We need a removable cover for a pupil-built desk car; it also carries the electronics. Lengths run from the inner face of the body's front wall, heights down from its rim.

- Body inside: 154 x 80 mm, 23 mm deep, 2 mm radius at the floor. The front is 19.3 mm wide and widens at 45°.
- Top flush with the rim. Opens by hand, yet holds when the 1.8 N car is lifted by its electronics.
- Servo flanges: 32.3 mm long, centred at 110.65, tops 6.25 down, reaching 2.5 mm in from each side wall.
- Five M3 screws at 47, on the middle line and 11.43 and 21.59 mm either side, end 5.6 mm down. The inner three clamp the cover between 7 mm standoffs and nuts 3.7 mm high.
- 10 N presses act 14 mm behind that row.
- Leads leave the servos at 122; plugs measure 7.8 x 2.54 and 5.8 x 4.5 mm.
- Yearly need: 2,000.

Holding by friction while carrying a press from above are two separate jobs, so the skirts share them. The lid is 2 mm greyboard, die-cut and scored, with six skirts folded down and the corners left open so that they can spring.

The side, tip and tail skirts start 0.5 mm inside the walls and lean out against them. That friction has to beat 1.8 N and needs a test. Folded to their fitted lean, only 0.05 mm into the walls, they would hardly grip. So they are folded 6° further out, and the model shows them free: their edges stand 0.9 mm past the walls' inner faces at the sides and 1.8 mm at the tip and tail, and the walls press them back in. The two slanted skirts reach 22.9 mm down and stand in the curve at the body's floor, so they carry the presses at the front end.

The side skirts are 12.5 mm deep as folded. Notches 34.8 mm long clear the servo flanges lengthwise and, once the lid is in, stop 0.1 mm above them, which gives support near the tail. They are cut 0.2 mm higher than that, as their edges sink by so much when the walls press the skirts in.

Five 3.4 mm holes pass the M3 screws, and 2 mm card lets the inner three enter their nuts by 3.6 mm. A 20 x 6 mm slot just behind the servos passes every plug. The single screw row will let the card flex under a button press.

The model, in FreeCAD:

```python
"""Lid. Face down, as it is folded: z runs down from the body's rim.

x runs from the outer face of the body's front wall, so it is 2 mm more than the brief's lengths.
"""

import math

import FreeCAD as App
import Part
from FreeCAD import Vector

CARD = 2
FOLD_R = CARD
FOLD_OUT = FOLD_R + CARD
SEAM, RELIEF = 0.1, 0.2  # a wall's end, and a fold's, stop this short of the corner
LENGTH, WIDTH, HEIGHT, TIP = 158, 84, 25, 21  # the tray outside; the nose tapers at 45 degrees
LID_PLAY = 0.5  # to the tray's sides, tip and tail
LID_INSET = 2 * CARD + LID_PLAY
LID_TIP = 15  # between the skirts
SIDE_SKIRT, END_SKIRT = 9, HEIGHT - 2 * FOLD_OUT  # their straight parts; the short ones press harder
SKIRT_BITE = 0.05  # at their fitted lean, their edges stand this far into the walls
SKIRT_FREE = 6  # degrees: they are folded, and drawn, this much further out, so that they grip
NOTCH_SINK = 0.2  # the notches' edges sink this far as the walls press the side skirts in
SLOT_X, SLOT_L, SLOT_W = 135, 6, 20
TAIL_HOLE = 3.4  # clears the M3 board screws
AXLE_X, AXLE_Z = 118, HEIGHT / 2
SERVO_L = 23.2
SERVO_W = 12.5
SERVO_OFF = (SERVO_L - SERVO_W) / 2  # from the case's middle to its shaft
FLANGE_L = 32.3
SERVO_X = AXLE_X - SERVO_OFF
SERVO_TOP = AXLE_Z + SERVO_W / 2
NOTCH_L, NOTCH_TOP = FLANGE_L + 2.5, SERVO_TOP + 0.1 + NOTCH_SINK  # the side skirts sit down on the flanges
RING_X = 49
FINGER_PITCH = 1.27
RING_Y = [n * FINGER_PITCH for n in (17, 9, 0, -9, -17)]  # the five M3 screws, across the lid


def hexagon(front, rear, width, tip):
    """The shell's plan, anticlockwise from the left corner of the tip."""
    half = [(front, -tip / 2), (front + (width - tip) / 2, -width / 2), (rear, -width / 2)]
    return [Vector(x, y, 0) for x, y in half + [(x, -y) for x, y in half[::-1]]]


def sides(plan):
    """For each side of a plan: its placement (at its middle, x outward, y up), its length, and tan(half the turn) at its start and end."""
    ways = [b - a for a, b in zip(plan, plan[1:] + plan[:1])]
    turns = [math.tan(ways[i - 1].getAngle(way) / 2) for i, way in enumerate(ways)]
    found = []
    for i, way in enumerate(ways):
        turn = App.Rotation(Vector(way.y, -way.x, 0), Vector(0, 0, 1), way * -1, "XZY")
        found.append((App.Placement(plan[i] + way * 0.5, turn), way.Length, turns[i], turns[(i + 1) % len(plan)]))
    return found


def mitres(plan):
    """At each corner, the outward step that moves both of its sides by 1."""
    return [place.Rotation.multVec(Vector(1, 0, start)) for place, _, start, _ in sides(plan)]


def inset(plan, by):
    return [corner - mitre * by for corner, mitre in zip(plan, mitres(plan))]


TRAY_PLAN = inset(hexagon(0, LENGTH, WIDTH, TIP), CARD)  # both along the walls' inner faces
LID_PLAN = hexagon(LID_INSET, LENGTH - LID_INSET, WIDTH - 2 * LID_INSET, LID_TIP)


def skirt(lid_side, tray_side):
    outward = lid_side.Rotation.multVec(Vector(1, 0, 0))
    gap = (tray_side.Base - lid_side.Base).dot(outward) - CARD
    if math.isclose(gap, LID_PLAY, abs_tol=1e-6):  # it leans out against the wall
        leg = SIDE_SKIRT if abs(outward.y) > 0.99 else END_SKIRT
        return 90 - SKIRT_FREE - math.degrees(math.asin((gap + SKIRT_BITE) / leg)), leg
    return 90, END_SKIRT + math.sqrt(FOLD_R**2 - (FOLD_R - gap) ** 2)  # the two slanted skirts stand in the tray's folds


LID_WALLS = [skirt(lid[0], tray[0]) for lid, tray in zip(sides(LID_PLAN), sides(TRAY_PLAN))]


def folded_box(plan, walls):
    """A floor on z = 0 with a wall folded up along each side of the plan; the corners stay open."""
    corners = inset(plan, FOLD_R)
    floor = Part.Face(Part.makePolygon(corners + corners[:1])).extrude(Vector(0, 0, CARD))
    parts = []
    for (place, length, start, end), (angle, leg) in zip(sides(plan), walls):
        centre = place * App.Placement(Vector(-FOLD_R, FOLD_OUT, 0), App.Rotation())
        low = FOLD_R * end + RELIEF - length / 2
        high = length / 2 - FOLD_R * start - RELIEF
        section = Part.Face(Part.makePolygon([
            Vector(0, -FOLD_OUT, low),
            Vector(0, -FOLD_R, low),
            Vector(0, -FOLD_R, high),
            Vector(0, -FOLD_OUT, high),
            Vector(0, -FOLD_OUT, low),
        ]))
        fold = section.revolve(Vector(0, 0, 0), Vector(0, 0, 1), angle)
        parts.append(fold.transformed(centre.toMatrix()))
        wall = Part.makeBox(leg, CARD, length - 2 * SEAM, Vector(0, -FOLD_OUT, SEAM - length / 2))
        lean = App.Placement(Vector(0, 0, 0), App.Rotation(Vector(0, 0, 1), angle))
        parts.append(wall.transformed((centre * lean).toMatrix()))
    return floor.multiFuse(parts).removeSplitter()


box = folded_box(LID_PLAN, LID_WALLS)
slot = Part.makeBox(SLOT_L, SLOT_W, CARD, Vector(SLOT_X - SLOT_L / 2, -SLOT_W / 2, 0))
holes = [Part.makeCylinder(TAIL_HOLE / 2, CARD, Vector(RING_X, y, 0)) for y in RING_Y]
notch = Part.makeBox(NOTCH_L, WIDTH, HEIGHT, Vector(SERVO_X - NOTCH_L / 2, -WIDTH / 2, HEIGHT - NOTCH_TOP))

result = box.cut([slot, notch] + holes)
Part.show(result)
```
